Between motor and gears of a robot joint stands one wall that carries the stator, the rotor's bearings and the rear of the planet carrier. z is from the unit's rear face.

- Stator: bore 20 mm with a flat 9.5 mm from the axis, z 15 to 23.05; 0.7 N m peak, most of 16 W of heat.
- Rotor bearings: 6 × 10 × 3 mm at z 15.5 and 19.7, preloaded against each other. Rotor 46 mm across, up to z 23.5.
- Carrier: bearing 12 × 18 × 4 mm at z 24.3, 133 N radial, free to float axially; plate 37.6 mm across from z 28.6.
- Ring gear: seat at z 30, bore 44.01 mm, depth 1.2 mm. Three M2 screws come from it on a 47.5 mm circle at 30, 150 and 270°; a 2 mm dowel at radius 23.6 mm, 240°, ends at z 27.5.
- Housing bore: 50.6 mm.
- Five leads, up to 0.9 mm thick, leave at 11° under a guard with M2 screws at radius 22.4 mm, 39 and -17°.
- 3,000 a year.

Winding heat has to cross this piece, so hub and wall are one turning in 6061, with no joint between them. Pilot and all three bearing seats are cut in one clamping, which keeps rotor, carrier and ring gear on one axis.

The hub is 19.96 mm across for a bonded stator, and its flat turns the stator to face the lead groove. Between the rotor bearings a groove takes a snap ring. The rear bearing is bonded against it; the front one slides, with a wave washer in the 0.4 mm gap for preload.

The carrier's bearing has 0.2 mm of free depth behind it, so it floats. The rim is 3.6 mm thick and tapped through for the M2 screws. The web inside it is 1.7 mm, which leaves 0.5 mm to the carrier. The lead groove, 5 mm wide and 1.1 mm deep, thins the web to 0.6 mm there. The dowel stands in a wide 2.2 mm hole, so it doesn't fight the pilot.

CAD program (FreeCAD, mm):

```python
"""Bulkhead."""

import math
import FreeCAD as App
import Part
from FreeCAD import Vector

BODY_D = 53
RIM_BREAK = 0.5
LEAD_IN = 0.3
EDGE = 0.15
HOUSING_PLAY = 0.1
GLUE_PLAY = 0.04
M2 = 2
M2_CLEAR = 2.2
BOLT_R = 47.5 / 2
FACE_SCREW_ANGLE = 30
DOWEL_R = 23.6
DOWEL_ANGLE = 240
DOWEL_Z = 27.5
M2_MOUTH_D = 2.4
MAIN_BEARING = (35, 44, 5, 37.7, 41.4)  # 6707
CAGE_BEARING = (12, 18, 4, 13.8, 16.4)  # 6701
ROTOR_BEARING = (6, 10, 3, 7, 8.8)  # MR106; the sun passes through its bore
CAGE_BEARING_Z = 24.3
REAR_BEARING_Z = 15.5
SEAT_PLAY, BOND_PLAY = 0.01, 0.02  # of a ring that slides on, and of one in retaining compound
WARM_PLAY = 0.02  # off the pilot, as warm aluminium outgrows the steel ring gear round it
MAIN_SEAT = MAIN_BEARING[1] + SEAT_PLAY
CAGE_SEAT = CAGE_BEARING[1] + SEAT_PLAY
ROTOR_SEAT = ROTOR_BEARING[1] + SEAT_PLAY
REAR_SEAT = ROTOR_BEARING[1] + BOND_PLAY
RELIEF = 0.3  # keeps a shoulder off the other ring
CASE_Z = 30
GEAR_BORE = 50.6
SLOT_TURN = 11
WEB_Z, WEB_TOP, CAGE_ROOM_D, BOSS_D = 26.4, 28.1, 40, 23
PILOT_D, PILOT_TOP, SPOT_FACE_D = MAIN_SEAT - WARM_PLAY, 31.1, 3
CAGE_BEARING_FLOAT = 0.2
CLIP_T = 0.8
CLIP_D = 10.6
CLIP_GROOVE_W = 0.9
GROOVE_W, GROOVE_DEPTH, GROOVE_START = 5, 1.1, 17
STATOR_BORE = 20
STATOR_FLAT = 9.5
SHEETS, SHEET_T, STATOR_Z = 23, 0.35, 15
STACK = SHEETS * SHEET_T
FOOT_R = 22.4
FOOT_ANGLE = 28
ORIGIN, Z_AXIS = Vector(0, 0, 0), Vector(0, 0, 1)


def polar(radius, angle):
    return radius * math.cos(math.radians(angle)), radius * math.sin(math.radians(angle))


def circle_of(radius, count, start=0):
    return [polar(radius, start + 360 * k / count) for k in range(count)]


def broken(corners):
    """The (r, z) points of a turned outline; a corner given as (r, z, c) is chamfered by c."""
    points = []
    for k, (r, z, *chamfered) in enumerate(corners):
        if not chamfered:
            points.append((r, z))
            continue
        for other in (corners[k - 1], corners[(k + 1) % len(corners)]):
            share = chamfered[0] / math.dist((r, z), other[:2])
            points.append((r + (other[0] - r) * share, z + (other[1] - z) * share))
    return points


def turned(outline):
    """The half section of a turned piece, to revolve about z."""
    points = [Vector(r, 0, z) for r, z in outline]
    return Part.Face(Part.makePolygon(points + points[:1]))


def countersunk(x, y, diameter, bottom):
    """The cutter of a screw hole from CASE_Z down to bottom, with a 90 degree mouth."""
    sink = (M2_MOUTH_D - diameter) / 2
    shank = Part.makeCylinder(diameter / 2, CASE_Z - sink - bottom, Vector(x, y, bottom))
    mouth = Part.makeCone(diameter / 2, M2_MOUTH_D / 2, sink, Vector(x, y, CASE_Z - sink))
    return shank.fuse(mouth)


FACE_SCREWS = circle_of(BOLT_R, 3, FACE_SCREW_ANGLE)
DOWEL_AT = polar(DOWEL_R, DOWEL_ANGLE)
STATOR_TOP = STATOR_Z + STACK
HUB_D = STATOR_BORE - GLUE_PLAY
HUB_FLAT = STATOR_FLAT - GLUE_PLAY
CLIP_Z = REAR_BEARING_Z + ROTOR_BEARING[2]
CLIP_TOP = CLIP_Z + CLIP_T
CLIP_GROOVE_Z = CLIP_TOP - CLIP_GROOVE_W
POCKET_Z = CAGE_BEARING_Z - CAGE_BEARING_FLOAT
BULKHEAD_D = GEAR_BORE - HOUSING_PLAY
BULKHEAD_OUTLINE = broken([
    (REAR_SEAT / 2, STATOR_Z, LEAD_IN), (HUB_D / 2, STATOR_Z, RIM_BREAK), (HUB_D / 2, STATOR_TOP), (BOSS_D / 2, STATOR_TOP, EDGE),
    (BOSS_D / 2, WEB_Z), (BULKHEAD_D / 2, WEB_Z, LEAD_IN), (BULKHEAD_D / 2, CASE_Z, EDGE), (PILOT_D / 2, CASE_Z),
    (PILOT_D / 2, PILOT_TOP, EDGE), (CAGE_ROOM_D / 2, PILOT_TOP, LEAD_IN),
    (CAGE_ROOM_D / 2, WEB_TOP), (CAGE_SEAT / 2, WEB_TOP, LEAD_IN), (CAGE_SEAT / 2, POCKET_Z), (CAGE_BEARING[4] / 2, POCKET_Z),
    (CAGE_BEARING[4] / 2, POCKET_Z - RELIEF), (ROTOR_SEAT / 2, POCKET_Z - RELIEF, LEAD_IN), (ROTOR_SEAT / 2, CLIP_TOP), (REAR_SEAT / 2, CLIP_Z)])
GUARD_SCREWS = [polar(FOOT_R, SLOT_TURN + side * FOOT_ANGLE) for side in (1, -1)]

bulkhead = turned(BULKHEAD_OUTLINE).revolve(ORIGIN, Z_AXIS, 360)
bulkhead = bulkhead.cut(Part.makeCylinder(CLIP_D / 2, CLIP_GROOVE_W, Vector(0, 0, CLIP_GROOVE_Z)))

# clocks the stator to the lead groove
flat = Part.makeBox(STATOR_BORE, STATOR_BORE, STACK, Vector(HUB_FLAT, -STATOR_BORE / 2, STATOR_Z))
bulkhead = bulkhead.cut(flat.rotated(ORIGIN, Z_AXIS, SLOT_TURN))

# the lead groove, round at its inner end and open at the rim
half = GROOVE_W / 2
outer_low = Vector(BODY_D / 2, -half, WEB_Z)
outer_high = Vector(BODY_D / 2, half, WEB_Z)
inner_high = Vector(GROOVE_START, half, WEB_Z)
inner_low = Vector(GROOVE_START, -half, WEB_Z)
groove = Part.Wire([
    Part.LineSegment(outer_low, outer_high).toShape(),
    Part.LineSegment(outer_high, inner_high).toShape(),
    Part.Arc(inner_high, Vector(GROOVE_START - half, 0, WEB_Z), inner_low).toShape(),
    Part.LineSegment(inner_low, outer_low).toShape(),
])
groove = Part.Face(groove).extrude(Vector(0, 0, GROOVE_DEPTH))
bulkhead = bulkhead.cut(groove.rotated(ORIGIN, Z_AXIS, SLOT_TURN))

for x, y in GUARD_SCREWS:
    bulkhead = bulkhead.cut(Part.makeCylinder(SPOT_FACE_D / 2, PILOT_TOP - CASE_Z, Vector(x, y, CASE_Z)))
for x, y in FACE_SCREWS + GUARD_SCREWS:
    bulkhead = bulkhead.cut(countersunk(x, y, M2, STATOR_Z))
bulkhead = bulkhead.cut(countersunk(*DOWEL_AT, M2_CLEAR, DOWEL_Z))

result = bulkhead.removeSplitter()
Part.show(result)
```
